A garden power head hangs from a shoulder strap by this eye, which sits in the seam between two plastic housing halves. Take the axis of one housing screw as datum. The post round that screw is up to 8.2 mm wide where it passes through the eye, and it holds the eye in. The housing's front face lies 9.5 mm ahead of the axis, almost square to the eye's length. The halves will have slots cut to suit your eye.

The strap's hook is 4 mm thick and must pass through the eye ahead of that face. With the tool level, the eye points forward and 20° up, and the hook pulls straight up with up to 160 N. The tool is used in wet grass, and gloves and sleeves brush past the eye. We need 50,000 a year.

The eye must pass round an 8.2 mm post, leave room for a 4 mm hook and hold 160 N. I bend it as an oval link from 2.5 mm stainless spring wire (301), then tumble it to take off sharp ends.

The legs' centres are 11 mm apart, which leaves 8.5 mm inside. The link's inner end lies 15.25 mm ahead of the screw, so 5.7 mm is clear in front of the housing.

The ends aren't welded. They meet with a 0.4 mm gap in the middle of one leg, 5.5 mm ahead of the screw and so 4 mm inside the housing, where neither hook nor glove reaches it.

The open leg carries nothing, and the eye can go in either way up. The worst case has the open leg on top: the upward pull then runs round the front bend to the lower leg, and the wire there lies up to 5.5 mm from the line of pull: 160 × 5.5 = 880 Nmm. With the open leg below, the lever is shorter. On a 2.5 mm wire that is 574 MPa of bending, plus 33 MPa of tension. Soft wire would open under this; hard-drawn spring wire doesn't.

The part in FreeCAD (millimetres):

```python
"""Strap eye."""

import FreeCAD as App
import Part
from FreeCAD import Vector

EYE_WIRE = 2.5
EYE_R = 5.5
EYE_L = 11
EYE_GAP = 0.4

start = Vector(EYE_L / 2 + EYE_GAP / 2, -EYE_R, 0)
end = Vector(EYE_L / 2 - EYE_GAP / 2, -EYE_R, 0)

path = Part.Wire([
    Part.makeLine(start, Vector(EYE_L, -EYE_R, 0)),
    Part.Arc(
        Vector(EYE_L, -EYE_R, 0), Vector(EYE_L + EYE_R, 0, 0), Vector(EYE_L, EYE_R, 0)
    ).toShape(),
    Part.makeLine(Vector(EYE_L, EYE_R, 0), Vector(0, EYE_R, 0)),
    Part.Arc(
        Vector(0, EYE_R, 0), Vector(-EYE_R, 0, 0), Vector(0, -EYE_R, 0)
    ).toShape(),
    Part.makeLine(Vector(0, -EYE_R, 0), end),
])

profile = Part.Wire([Part.makeCircle(EYE_WIRE / 2, start, Vector(1, 0, 0))])

result = path.makePipeShell([profile], True, False)
Part.show(result)
```
